One bar serves as three posts and two top crossbars in a drying cabinet's front and rear frames. Positions count from its end face (cabinet front or rear) and its outer face (side or top).

- Moulded corners, 35 mm wide, stand 329.2 mm apart at the end face. Each corner face falls away by 0.6° going inward.
- Their spigots enter 20 mm, filling 4 to 26.4 mm from the end face and 1.6 to 26.4 mm from the outer face. Bosses for 3.5 mm countersunk screws sit 14 mm from the outer face, 155 mm from mid-length.
- Panels enter 21.5 mm from the outer face and, at the rear, 10.5 mm from the end face. Their rubber edges are 5.6 mm over the ribs and 6.8 mm deep, squeezed 0.3 mm per rib.
- At the front, a 3 mm lock cam enters 5.5 mm, starting 8.2 mm from the end face.
- Front bars carry a bonded steel strip, 23 to 35 mm from the outer face.
- A shelf upright with a 5.2 mm T-foot and 2 mm web slides in at 29.5 mm and carries 50 N.
- 10,000 a year.

Everything but the end screws runs lengthwise, so this is a sawn and anodised 6063 extrusion, 35 mm square and hollow.

Most walls are 1.5 mm, but the end face is 4 mm thick. A countersink from 8.4 to 3.8 mm sinks 2.3 mm and would cut right through a thin wall. Its rim ends 18.2 mm from the outer face, 4.8 mm clear of the steel strip.

Both ends are sawn at 0.6° so that they lie flat on the corners. The length is 329.2 mm at the end face.

The panel grooves are 5 mm wide and 7 mm deep. The one 10.5 mm from the end face holds the rear panel at the back and catches the lock cam at the front, so one section serves both frames.

The shelf upright slides into a T-slot with a 2.4 mm mouth, 3.9 mm deep. Shelf holes would open the hollow bar to the dry space; the slot keeps it closed.

The part in CadQuery (millimetres):

```python
"""Post. Three posts and the two top cross rails."""

from math import radians, tan
import cadquery as cq

SIZE = 400
FRAME = 35
OPENING = SIZE - 2 * FRAME
WALL, SCREW_WALL, GROOVE_W, GROOVE_DEEP = 1.5, 4, 5, 7
SIDE_GROOVE = 21.5
REAR_GROOVE = 10.5
T_WIDE, T_MOUTH, T_DEEP, T_AT = 5.6, 2.4, 3.9, 29.5
CLEAR = 3.8
SUNK = 8.4
DRAFT = 0.6
CORNER_W = FRAME + 0.4  # at the parting; the draft brings it down to FRAME
POST_L = SIZE - 2 * CORNER_W
SPIGOT_SCREW = (10, 14)


def bar(x0, y0, x1, y1):
    """A rectangle of the section, run past both ends of the post."""
    return (
        cq.Workplane("XY")
        .box(x1 - x0, y1 - y0, POST_L + 2, centered=(False, False, True))
        .translate((x0, y0, 0))
    )


def groove_x(y):
    return FRAME - GROOVE_DEEP, y - GROOVE_W / 2, FRAME, y + GROOVE_W / 2


def groove_y(x):
    return x - GROOVE_W / 2, FRAME - GROOVE_DEEP, x + GROOVE_W / 2, FRAME


# Square edge, a thick end wall for screws, two panel grooves and the upright's T-slot.
t_slot = [
    (FRAME - WALL, T_AT - T_MOUTH / 2, FRAME, T_AT + T_MOUTH / 2),
    (FRAME - T_DEEP, T_AT - T_WIDE / 2, FRAME - WALL, T_AT + T_WIDE / 2),
]
grooves = [groove_x(SIDE_GROOVE), groove_y(REAR_GROOVE), *t_slot]

void = bar(SCREW_WALL, WALL, FRAME - WALL, FRAME - WALL).edges("|Z and <X and <Y").fillet(0.2)
for x0, y0, x1, y1 in grooves:
    void = void.cut(bar(x0 - WALL, y0 - WALL, x1 + WALL, y1 + WALL))

# Both ends lean by the draft
half = POST_L / 2
lean = FRAME * tan(radians(DRAFT))
post = (
    cq.Workplane("XZ")
    .polyline([(0, -half), (FRAME, -half - lean), (FRAME, half + lean), (0, half)])
    .close()
    .extrude(-FRAME)
    .edges("|Z and <X and <Y")
    .fillet(1)
    .cut(void)
)
for groove in grooves:
    post = post.cut(bar(*groove))

# Countersunk spigot screws through the end wall
screw_z = OPENING / 2 - SPIGOT_SCREW[0]
result = (
    post.copyWorkplane(cq.Workplane("ZY"))
    .pushPoints([(s * screw_z, SPIGOT_SCREW[1]) for s in (-1, 1)])
    .cskHole(CLEAR, SUNK, 90, depth=6)
)
```
